A low cart needs a skirt round its lower body. This piece covers one quarter; turned round, it also fits the opposite quarter. Take x from the centreline, y from the middle, nose negative, z from the floor.

The outer face starts at (150, −500), falls back by 10 degrees, rounds the corner at 70 mm radius and follows x 350 to y 0. Other skirts join at both ends, and a cover sits above from z 103.

A frame strut at (332, −80) has its underside at z 32 and takes an M5 screw from below. Three more M5 screws, with 11.8 mm heads, are driven upward well above the strut at x 332, y −106, −180 and −225, and must stay within reach from underneath. The one at y −180 holds the cover. The other two, and a fourth at (208, −471.5), hold this skirt by three sheet clips, spot welded inside its upper edge. No screws may show outside. The welded frame can be 1.5 mm out. Stay at least 25 mm off the floor. Expect knocks from shoes and trolleys. 400 a year.

All fixing is from below, so the side wall turns inward at its foot. This flange is 30 mm wide and lies right under the strut. It also stiffens the long lower edge, where the knocks land.

An 8 mm hole under the strut lets the M5 screw float by the 1.5 mm that the frame may be out. Three 15 mm holes are ways for the other screws: an 11.8 mm head and its key pass through. The fourth, at the nose, has no flange under it.

The flange ends at y −390, 16 mm before the corner begins to curve. A flange carried round the bend would have to be shrunk or notched.

The wall runs from z 30, or 30.5 along the flange, to 102.4, leaving a 0.6 mm seam below the cover. Each upright end stops 0.75 mm short, for a 1.5 mm seam.

DC01 sheet, 1.5 mm thick, is laser cut, rolled at the corner and folded once. A deep-drawing tool wouldn't pay at 400 a year. The edges are broken for hands.

The part in build123d (millimetres):

```python
"""Skirt A. Front left, and rear right when turned round. Here z = 0 is its lower edge, 30 above the floor."""

import math
from build123d import *

LENGTH, WIDTH, CORNER = 1000, 700, 70
FACET, SWEEP = 150, 10  # half width of each end's middle facet; angle by which the outer facets fall back
Z_SKIRT = 30
Z_BAND = 103
SKIN = 1.5
SEAM = 0.75
BAND_SEAM = 0.6
CLIP_HOLE = 16.5
COVER_CLIP_Y = 180
SKIRT_CLIP_YS = (106, 225)
SILL_W = 30
SILL_END = -390
KEY_WAY = 15
COVER_HOLE = 8  # lets the skirt float 1.5 on the welded frame
Z_BELLY = 32
OUTRIGGER_Y = 80
Z_SKIRT_TOP = Z_BAND - BAND_SEAM


def crease(inset=0):
    """Where the nose's middle facet ends, on the +x side."""
    return Vector(FACET - inset * math.tan(math.radians(SWEEP / 2)), inset - LENGTH / 2)


def on_facet(s, inset=0):
    """The point s along the nose's outer facet."""
    return crease() + Vector(s, inset).rotate(Axis.Z, SWEEP)


def corner(inset=0, side=None):
    """Where the outer facet and the side would meet; the side may have an inset of its own."""
    start, x = crease(inset), WIDTH / 2 - (side or inset)
    return Vector(x, start.Y + (x - start.X) * math.tan(math.radians(SWEEP)))


def xy(point, sx=1, sy=1):
    return sx * point.X, sy * point.Y


def folded(t, *corners, plane=Plane.XY):
    """The section of a bent sheet, t thick to the left of the line through the corners. A third number is that bend's inside radius, else t."""
    points, faces = [Vector(c[:2]) for c in corners], []
    ways = [(b - a).normalized() for a, b in zip(points, points[1:])]
    lefts = [w.rotate(Axis.Z, 90) for w in ways]
    for depth in (0, t):
        edges, last = [], points[0] + lefts[0] * depth
        for k in range(1, len(points) - 1):
            turn = math.degrees(math.atan2(ways[k - 1].cross(ways[k]).Z, ways[k - 1].dot(ways[k])))
            radius = (corners[k][2] if len(corners[k]) > 2 else t) + t * (turn > 0)
            begin = points[k] - ways[k - 1] * radius * math.tan(math.radians(abs(turn) / 2))
            centre = begin + lefts[k - 1] * math.copysign(radius, turn)
            arc = [centre + (begin + lefts[k - 1] * depth - centre).rotate(Axis.Z, turn * f) for f in (0, 0.5, 1)]
            edges += [Edge.make_line(last, arc[0]), Edge.make_three_point_arc(*arc)]
            last = arc[2]
        faces.append(edges + [Edge.make_line(last, points[-1] + lefts[-1] * depth)])
    ends = [Edge.make_line(points[k], points[k] + lefts[k] * t) for k in (0, -1)]
    return plane * Face(Wire(faces[0] + faces[1] + ends))


sill, screw_x = Z_BELLY - SKIN - Z_SKIRT, WIDTH / 2 - SKIN - CLIP_HOLE
with BuildPart() as skirt:
    extrude(folded(SKIN, xy(on_facet(SEAM)), (*xy(corner()), CORNER - SKIN), (WIDTH / 2, -SEAM)), Z_SKIRT_TOP - Z_SKIRT, (0, 0, 1))
    with Locations((WIDTH / 2, SILL_END - SKIN, 0)):
        Box(4 * SKIN, LENGTH, sill + 2 * SKIN, align=(Align.CENTER, Align.MIN, Align.MIN), mode=Mode.SUBTRACT)
    flange = folded(SKIN, (WIDTH / 2 - SILL_W, sill), (WIDTH / 2, sill), (WIDTH / 2, sill + 4 * SKIN), plane=Plane.XZ.offset(SEAM))
    extrude(flange, -SILL_END - SEAM, (0, -1, 0))
    with Locations(*[(screw_x, -y) for y in (COVER_CLIP_Y, *SKIRT_CLIP_YS)]):
        Hole(KEY_WAY / 2)
    with Locations((screw_x, -OUTRIGGER_Y)):
        Hole(COVER_HOLE / 2)

result = skirt.part
```
